Two of these arms form the driven frame of a scissor lift. Measure along the arm from its centre pivot, and upward from the line through the pivots.

- Base pivot at −1,150 and centre pivot at 0: both turn on 60 mm pins in bushes of 65 mm outside diameter, 35 mm long.
- Roller pin at +1,150: 60 mm, stationary in this arm, held by an M8 screw 42 mm nearer the centre.
- A 152 × 102 mm cross tube is welded on at +750, and a 76 mm round tie at −950. Their ends are closed by the arm.
- A boss, 102 mm in diameter and 89 mm long, is welded on at the centre pivot, on the side towards the other arm. It holds a second bush, and arm and boss are bored in line after welding.
- Worst load: 47 kN down at the roller. The tube brings in 152 kN along the arm and 128 kN upward, acting at (590, 48).
- With the lift down, a deck beam lies 79 mm above the line at +784. Under load, arm and beam bend up to 6 mm towards each other. A roller bridge on the chassis runs under the arm from +954 outward, and its near corner lies 84 mm below the line. At rest the arm can sink 0.5 mm towards it, by the play of its roller.
- 10 a year.

Bending peaks beside the cross tube, not at the centre pivot. At +674 it is 47 × 0.476 + 128 × 0.084 + 152 × 0.069 = 44 kN m. The arm is therefore deepest below the tube, 112 mm under the pivot line, and tapers to 52 mm radius ends. There the 38.1 mm plate is 177 mm deep and sees about 240 MPa with the axial load, which calls for S355.

The top edge rises only to 90 mm at the centre. At +784 it stands at 64 mm, leaving 15 mm under the deck beam.

The lower edge passes close over the roller bridge: at +954 it stands 81.6 mm under the line. Bending takes nothing from this gap, as the ram pushes up between the base pivot and the roller and arches the arm away from the bridge. With the roller's play, 84.0 − 81.6 − 0.5 = 1.9 mm is left. That is little for a plasma-cut edge, so measure it before welding, and grind it back wherever it stands more than 82 mm under the line from +954 outward.

The profile is plasma cut from plate. Bores of 65 mm take the two bushes; the roller pin gets a 60.04 mm seat, so it slides in, with an M8 thread beside it. Small 6 mm holes at −950 and +750 vent the closed tubes during welding. A third, at +880, meets no tube on this arm.

The part in OpenSCAD (millimetres):

```openscad
// Inner arm.

$fn = 96;

T38 = 38.1;
VENT_D = 6;  // lets the air out of a tube that is welded shut
ARM_L = 2300;
ARM_CROWN = 90;
ARM_END = 52;
BUSH_D = 65;
PIN_SEAT = 60.04;
PIN_SCREW_AT = [42, 0];
RAM_TUBE_AT = 750;
ARM_KEEL = 112;
FAR_TIE = -950;
NEAR_TIE = 880;
ARM_VENTS = [[FAR_TIE, 0], [RAM_TUBE_AT, 0], [NEAR_TIE, 0]];
SIDES = [-1, 1];
eps = 1;

module holes(diameter, places = [[0, 0]]) {
    for (place = places)
        translate(place)
            cylinder(h = T38 + 2 * eps, d = diameter, center = true);
}

centre_bore = BUSH_D;
deepest = [RAM_TUBE_AT, -ARM_KEEL];
crown = [0, ARM_CROWN];

module profile() {
    hull() {
        polygon([[-ARM_L / 2, 0], deepest, [ARM_L / 2, 0], crown]);
        for (s = SIDES)
            translate([s * ARM_L / 2, 0])
                circle(r = ARM_END);
    }
}

difference() {
    linear_extrude(height = T38, center = true)
        profile();
    holes(BUSH_D, [[-ARM_L / 2, 0]]);
    holes(centre_bore);
    holes(PIN_SEAT, [[ARM_L / 2, 0]]);
    holes(8, [[ARM_L / 2 - PIN_SCREW_AT[0], 0]]);
    holes(VENT_D, ARM_VENTS);
}
```
